- Holds a small clear window in the wall of an underwater pressure hull, so that a status lamp inside can be seen. The joint to the hull is permanent and gas-tight.
- Hull: aluminium 6061 tube, Ø105 outside, 3 mm wall. The boss stands radially; its outer face is 58 mm from the hull's axis.
- Window: M12 × 1 stem, 11 mm long, under a flat head of Ø20. A 12 × 1.5 mm O-ring lies round the stem under the head and is to be squeezed to 1.2 mm.
- Sea water at 15 bar outside, dry air inside.
- The window is screwed in by hand and may be removed.
- Two per vehicle, 100 a year.

Since the hull is 6061, the boss is turned from the same alloy and welded in. Welding would warp a finished seal face, so the blank goes in solid and 2.5 mm too high. Face, recess and thread are cut afterwards.

The O-ring measures 15 mm across, so its recess is Ø16 and 1.2 mm deep, which gives the squeeze asked for. The window's Ø20 head then bears on a flat ring 2 mm wide, metal to plastic, and the O-ring can't be crushed further.

An outside of Ø23 leaves 3.5 mm of metal round the recess and 5.5 mm round the thread. The length of 11 mm matches the stem and takes the boss from 5.5 mm above the hull's surface to 2.5 mm inside its bore. The outer edges have 0.5 mm chamfers.

The part in build123d (millimetres):

```python
"""Shoulder boss, as finished after welding. z = 0 is its outer face, 58 mm from the hull's axis; z points outward."""

from build123d import *

LEAD_IN = 0.5
PORT_THREAD = 12
PORT_SEAL_D = 16
BOSS_STOCK = 2.5  # the bosses are welded in solid and this much higher; face, seal recess and thread are cut afterwards
SHOULDER_D = 23
SHOULDER_LENGTH = 11
GLAND = 1.2


def outline(corners, plane=Plane.XY):
    """A polygon of (u, v) corners; a third number rounds that corner."""
    with BuildSketch(plane) as sketch:
        with BuildLine():
            Polyline([corner[:2] for corner in corners], close=True)
        make_face()
        for u, v, *radius in corners:
            if radius:
                fillet(sketch.vertices().sort_by_distance((u, v))[0], radius[0])
    return sketch.sketch


def half_section(*corners):
    """Half the section of a turned piece, from (diameter, z) corners."""
    return outline([(d / 2, *rest) for d, *rest in corners], Plane.XZ)


def band(bore, d, start, end):
    """Half the section of a plain ring, bore or groove."""
    return half_section((bore, start), (d, start), (d, end), (bore, end))


def rims(builder, *places):
    """The round edges of a turned piece at these (diameter, z) places."""
    rounds = builder.edges().filter_by(GeomType.CIRCLE)
    return [e for e in rounds for d, z in places if abs(e.radius - d / 2) < 1e-4 and (e.arc_center - Vector(0, 0, z)).length < 1e-4]


def shoulder_blank():
    """The shoulder boss as it is welded in."""
    with BuildPart() as part:
        revolve(band(0, SHOULDER_D, -SHOULDER_LENGTH, BOSS_STOCK))
        chamfer(rims(part, (SHOULDER_D, -SHOULDER_LENGTH)), LEAD_IN)
    return part.part


blank = shoulder_blank()
d = SHOULDER_D

with BuildPart() as part:
    add(blank)
    split(bisect_by=Plane.XY, keep=Keep.BOTTOM)
    CounterBoreHole(PORT_THREAD / 2, PORT_SEAL_D / 2, GLAND)
    chamfer(rims(part, (d, 0)), LEAD_IN)

result = part.part
```
